The nose of a 3.5 kg floor robot rests on one trailing caster. Its fork is wanted, 60,000 a year. Heights are from the floor.

- It swivels through full turns in a round well, 42 mm across, whose roof is 26.1 mm up. A thrust washer 0.8 mm thick lies under the roof.
- A 4 mm steel stem is pressed into the fork from above and turns in the chassis.
- The roller is 18 mm across and 12 mm wide, on a 3 mm steel pin pressed into the fork. The pin is 18 mm long, is knurled at the end that goes in last, and lies 8 mm behind the swivel axis.
- The robot's belly is 10 mm up. It crosses door sills, and the fork must help the small roller onto them.
- Worst load: the whole robot's weight, 35 N, as the nose drops off a sill.
- Hair, grit and water reach it.

A roller of 9 mm radius stalls at a high edge, so the fork itself has to ride up first. Its two cheeks are shaped as runners: they rise from 2.6 mm above the floor at about 23 degrees to 10.8 mm, just over belly height, ahead of the roller.

That rubs on sills, so I mould the fork in PA6, which is tough and slides well.

The cheeks are about 2.4 mm thick at the pin and leave 0.4 mm beside the roller. Under 35 N, each pin hole carries 17.5 / (3 x 2.4) = 2.4 MPa. Holes are 2.96 mm for the pin and 3.95 mm for the stem. A plain press fit won't keep either in the wet: soaked PA6 grows by about 2 %, which opens the holes to 3.02 and 4.03 mm. The pin's knurl still bites then, but a plain stem comes loose, and the fork can drop off when the robot is lifted. So I ask the stem's designer for a knurl too: a diamond one, which holds against a pull, 4.2 mm across over the stem's lowest 6 mm. It is still 4.2 - 4.03 = 0.17 mm wider than the soaked hole. It ends 0.7 mm below the hub's top, so the stem stays a plain 4 mm in the washer and the chassis.

The stem's hub is 8 mm across and 6.7 mm long, and bears on the thrust washer. A disc 39.2 mm across ties hub and cheeks together and turns in the well with 1.4 mm all round. A half skirt hangs from its front edge.

CAD program (build123d, mm):

```python
"""Caster fork. Its cheeks are runners, which lift it onto a threshold ahead of the roller."""

from build123d import *

SIDES = (1, -1)  # left, right
DRAFT = 0.6
CASTER_TRAIL = 8
CASTER_D = 18
CASTER_W = 12
WELL_R = 21
WELL_Z = 26.1
STEM_BOSS_Z = 36
CASTER_PIN, RUNNER_Z = (3, 18), (10.4, 2.6)
STEM_D = 4  # its knurl, inside the hub, is 4.2 across
STEM_Z = (18.6, STEM_BOSS_Z + 0.1, 38)


def rise(sketch, z0, z1, draft=DRAFT):
    """A flat sketch extruded from z0 up or down to z1, narrowing by its draft."""
    solid = Solid.extrude(sketch.face().moved(Pos(0, 0, z0)), (0, 0, z1 - z0))
    walls = [f for f in solid.faces() if abs(f.normal_at().Z) < 0.01]
    return solid.draft(walls, Plane((0, 0, z0), z_dir=(0, 0, z1 - z0)), draft) if draft else solid


def polygon(points, r=0):
    with BuildSketch() as sketch:
        Polygon(*points, align=None)
        if r:
            fillet(sketch.vertices(), r)
    return sketch.sketch


def slab(x0, x1, y0, y1, z0, z1, draft=DRAFT, r=0):
    """A rib, pad or pocket that starts on z0."""
    (x0, x1), (y0, y1) = sorted((x0, x1)), sorted((y0, y1))
    return rise(polygon([(x0, y0), (x1, y0), (x1, y1), (x0, y1)], r), z0, z1, draft)


def rod(x, y, d, z0, z1):
    return Solid.make_cylinder(d / 2, abs(z1 - z0), Plane((x, y, min(z0, z1))))


def turned(points):
    """A profile of (r, z) revolved about Z."""
    return Solid.revolve(polygon(points).face().moved(Rot(90, 0, 0)), 360, Axis.Z)


def along_x(solid):
    """What was drawn with x, y, z for y, z, x."""
    return solid.moved(Plane.YZ.location)


def cut(tools):
    add(tools, mode=Mode.SUBTRACT)


r, top, half = WELL_R - 1.4, WELL_Z - 3.1, CASTER_W / 2 + 0.4
y, z = CASTER_TRAIL, CASTER_D / 2
cheek = along_x(rise(polygon([(-16.5, top - 1), (-16.3, RUNNER_Z[0] + 0.4), (y - 5, RUNNER_Z[1]), (y + 2, RUNNER_Z[1]), (y + 5, z - 2), (16, top - 1)]), -20, 20, 0))
with BuildPart() as fork:
    add(turned([(r - 2, top - 2), (r - 1.8, RUNNER_Z[0]), (r - 0.2, RUNNER_Z[0]), (r, top - 2)]) & slab(-30, 30, -30, 0, top, 0))
    add([rod(0, 0, 2 * r, top - 2, top), rod(0, 0, 8, STEM_Z[0], WELL_Z - 0.8)])
    add([cheek & slab(s * (half - 0.15), s * (half + 2.5), -20, 20, top, 0) for s in SIDES])
    cut([rod(0, 0, STEM_D - 0.05, 0, 40), along_x(rod(y, z, CASTER_PIN[0] - 0.04, -20, 20))])

result = fork.part
```
